The left wheel of a floor robot swings on an arm that is also its gear case. This part is the arm's outer half. Places are (forward, up) from the wheel's axle; depth d runs outward from the motor's face; mm.

- Hold steel pins by their knurled ends: axle tip 4.5 at (0, 0); 4 at (18.3, 5.9); first gear's, 3, at (37.1, 7.2); stop pin, 3, pointing outward at (20, 17).
- Pivot pin, 4, passes at (56, −5).
- The inner plate closes the case at d 1.8. It has a 3.05 bore for the first gear's pin, a bore that narrows to 6.02 for the axle's 5.96 shank, and 5 mm screw bosses to d 9.5 at (−1, −12), (30, −12), (33, 23.5).
- Gears reach d 10.8.
- A spring pulls 11.5 N rearward at (51.5, 34.3), d 7.7.
- A fixed stop lies 5.2 above the axle, from d 13.
- Wheel load: 20 N at d −10.8.
- Stay inside d 15.2. 20,000 a year.

Pins, stop and spring all meet here, so one injection-moulded ABS shell carries them. Its side wall is 1.8 mm and its outer wall 2 mm, with the inside at d 11, clear of the gears.

The wheel's load puts 20 × 17.2 = 344 N mm on the axle's seat, so its boss is 8.3 mm long. Bores lead the pins in with draft and grip them on a straight 2.9 mm land at the end; the first gear's seat is only 3.4 mm deep, and its lead-in leaves 2.7 mm of land.

The first gear's pin locates the plate. The three sockets for its screw bosses are 0.6 mm longer than wide and point at that pin, so they set the angle without fighting it. The axle then fixes the angle more closely, with 0.06 mm of play in the plate's bore against 0.24 mm in the sockets. So tighten the case screws after the axle is in, and keep the spacing of pin and axle alike in both mouldings within 0.05 mm.

Outside, the axle's boss is a 10.4 mm square whose flat top meets the stop; 20 N there is under 2 MPa. A 3 mm lug with a 2.6 mm hole takes the spring.

CAD program (CadQuery, mm):

```python
"""Left gear cover, drawn as the right one and mirrored at the end.

The origin is on the floor, midway between the wheels; y runs forward and z up. The axle is at y 0, z 35.
The left motor's face is at x -130.8, and d runs from it toward -x.
"""

from math import acos, atan2, cos, degrees, dist, radians, sin
import cadquery as cq

DRAFT, LAND = 0.6, 2.9  # the land is the length of a bore that has no draft
SMALL_CLEAR = 2.4
SMALL_BOSS = 5
TYRE_D = 70
AXLE = (0, TYRE_D / 2)
PIVOT = (56, 30)
WHEEL_MOTOR, WHEEL_FACE = (50, 51), 130.8
STOP_PIN, STOP_FOOT = (20, 52), 7.8
AXLE_TIP, AXLE_BOSS = 4.5, 10.4
SPRING_X = 138.5
SPRING_Z = 69.3
SPRING_TO = 48
CASE_SCREWS = [(-1, 23), (30, 23), (33, 58.5)]
HORN_FACE = SPRING_X - WHEEL_FACE - 1.5
CASE_PLATE = 1.8
OUTER_ROW = 6.9
CASE_IN = 11
CASE_OUT = 13
CASE_BOSS = 14.4
PINION_TEETH = 12
FIRST_TEETH = 40
SECOND_TEETH = 42
RING_TEETH = 60
FINE, MEDIUM, COARSE = 0.6, 0.7, 0.8  # modules
FIT_SLIP = 0.6


def polar(radius, angle, centre=(0, 0)):
    return centre[0] + radius * cos(radians(angle)), centre[1] + radius * sin(radians(angle))


def bearing(start, end):
    return degrees(atan2(end[1] - start[1], end[0] - start[0]))


def meeting(a, from_a, b, from_b, hand):
    """The point at these distances from a and b; left of a to b if hand is 1."""
    span = dist(a, b)
    return polar(from_a, bearing(a, b) + hand * degrees(acos((from_a**2 + span**2 - from_b**2) / (2 * from_a * span))), a)


def pressed_hole(pin):
    """The moulded hole that grips a steel pin."""
    return pin - 0.04


def wheel_view(height):
    """A workplane in (y, z), at this height over the motor's face."""
    return cq.Workplane("YZ", origin=(WHEEL_FACE + height, 0, 0))


def discs(points, diameter, start, end, draft=0):
    """Round bosses or bores from one height to another; they narrow toward the end by the draft."""
    return wheel_view(start).pushPoints(points).circle(diameter / 2).extrude(end - start, taper=draft)


def hull(height, *circles):
    """The taut outline round circles (x, y, radius)."""
    outer = [max(circles, key=lambda c: c[0] * cos(radians(a)) + c[1] * sin(radians(a)) + c[2]) for a in range(360)]
    ring = [c for c, before in zip(outer, outer[-1:] + outer) if c != before]
    ways = [bearing(a, b) - degrees(acos((a[2] - b[2]) / dist(a[:2], b[:2]))) for a, b in zip(ring, ring[1:] + ring)]
    outline = wheel_view(height).moveTo(*polar(ring[0][2], ways[-1], ring[0]))
    for k, (a, b) in enumerate(zip(ring, ring[1:] + ring)):
        middle = ways[k - 1] + (ways[k] - ways[k - 1]) % 360 / 2
        outline = outline.threePointArc(polar(a[2], middle, a), polar(a[2], ways[k], a))
        outline = outline.lineTo(*polar(b[2], ways[k], b))
    return outline.close()


def press_seat(body, centre, pin, mouth, floor):
    """A bore that leads a pin or bush in with its draft, and grips it on a straight land at its floor."""
    way = 1 if floor > mouth else -1
    land = floor - way * LAND
    grip = pressed_hole(pin) - 0.02
    return (
        body.cut(discs([centre], pin + 0.8, mouth, mouth + way * 0.8, 30))
        .cut(discs([centre], grip, land, mouth, -DRAFT))
        .cut(discs([centre], grip, land, floor))
    )


def spacing(module, teeth, other=PINION_TEETH):
    return module * (teeth + other) / 2


SECOND = polar(spacing(COARSE, RING_TEETH, -PINION_TEETH), bearing(AXLE, WHEEL_MOTOR), AXLE)
FIRST = meeting(SECOND, spacing(MEDIUM, SECOND_TEETH), WHEEL_MOTOR, spacing(FINE, FIRST_TEETH), -1)


def case_plan(height, more=0):
    circles = [(2, 27, 13), (27, 27, 13), (*PIVOT, 7), (*WHEEL_MOTOR, 13.3), (32, 54.5, 10), (*SECOND, 17.8), (*AXLE, 11.5)]
    return hull(height, *[(y, z, r + more) for y, z, r in circles])


def horn_plan(height):
    return hull(height, (SPRING_TO + 3.5, SPRING_Z, 3.5), (SPRING_TO + 5, 62, 5))


def make_right_gear_cover():
    """Closes the gear case, holds its pins, and has the spring's eye; the flat on the axle's boss is the arm's upper stop."""
    cover = case_plan(CASE_PLATE).extrude(CASE_OUT - CASE_PLATE, taper=DRAFT).faces(">X").edges().fillet(2)
    cover = cover.cut(case_plan(CASE_PLATE, -1.8).extrude(CASE_IN - CASE_PLATE, taper=DRAFT))
    for centre, diameter in ((AXLE, AXLE_BOSS), (SECOND, 8), (STOP_PIN, 7)):
        cover = cover.union(discs([centre], diameter, CASE_IN, OUTER_ROW - 0.5, DRAFT))
    cover = cover.union(discs([PIVOT], 8.4, CASE_IN, CASE_PLATE, DRAFT))

    # the first gear's pin locates the plate; its bosses clock it, in slots that point at that pin
    for screw in CASE_SCREWS:
        angle = bearing(FIRST, screw)
        boss = wheel_view(CASE_IN).center(*screw).slot2D(7.2 + FIT_SLIP, 7.2, angle)
        cover = cover.union(boss.extrude(8.3 - CASE_IN, taper=DRAFT))
    for screw in CASE_SCREWS:
        angle = bearing(FIRST, screw)
        width = SMALL_BOSS + 0.1
        socket = wheel_view(8.3).center(*screw).slot2D(width + FIT_SLIP, width, angle)
        cover = cover.cut(socket.extrude(9.5 - 8.3))

    cover = cover.union(discs([SECOND], 8, CASE_OUT, CASE_BOSS, DRAFT))
    cover = cover.union(discs([FIRST, STOP_PIN], 7, CASE_OUT, CASE_BOSS, DRAFT))
    cover = cover.union(discs([PIVOT], 8.4, CASE_OUT, CASE_BOSS + 0.3))
    stop = wheel_view(CASE_OUT).center(*AXLE).rect(AXLE_BOSS, AXLE_BOSS).extrude(CASE_BOSS + 0.3 - CASE_OUT)
    cover = cover.union(stop.edges("|X").fillet(1))

    horn = horn_plan(HORN_FACE).extrude(3).cut(case_plan(HORN_FACE, -1).extrude(3))
    cover = cover.union(horn)
    cover = cover.cut(discs([(SPRING_TO + 3.5, SPRING_Z)], 2.6, 0, CASE_OUT))

    # the gears' pins are pressed in from inside, down to the press table; the stop pin from outside, to its floor
    for centre, pin, mouth, floor in (
        (AXLE, AXLE_TIP, OUTER_ROW - 0.5, CASE_BOSS + 0.3),
        (SECOND, 4, OUTER_ROW - 0.5, CASE_BOSS),
        (FIRST, 3, CASE_IN, CASE_BOSS),
        (STOP_PIN, 3, CASE_BOSS, STOP_FOOT),
    ):
        cover = press_seat(cover, centre, pin, mouth, floor)
    cover = cover.cut(discs([PIVOT], 4.48, CASE_PLATE, CASE_BOSS + 1, DRAFT))
    cover = cover.cut(discs(CASE_SCREWS, SMALL_CLEAR, 0, CASE_BOSS + 1))
    return cover.cut(discs(CASE_SCREWS, 4.6, CASE_OUT + 1, CASE_IN + 0.3))


result = make_right_gear_cover().mirror("YZ", (0, 0, 0))
```
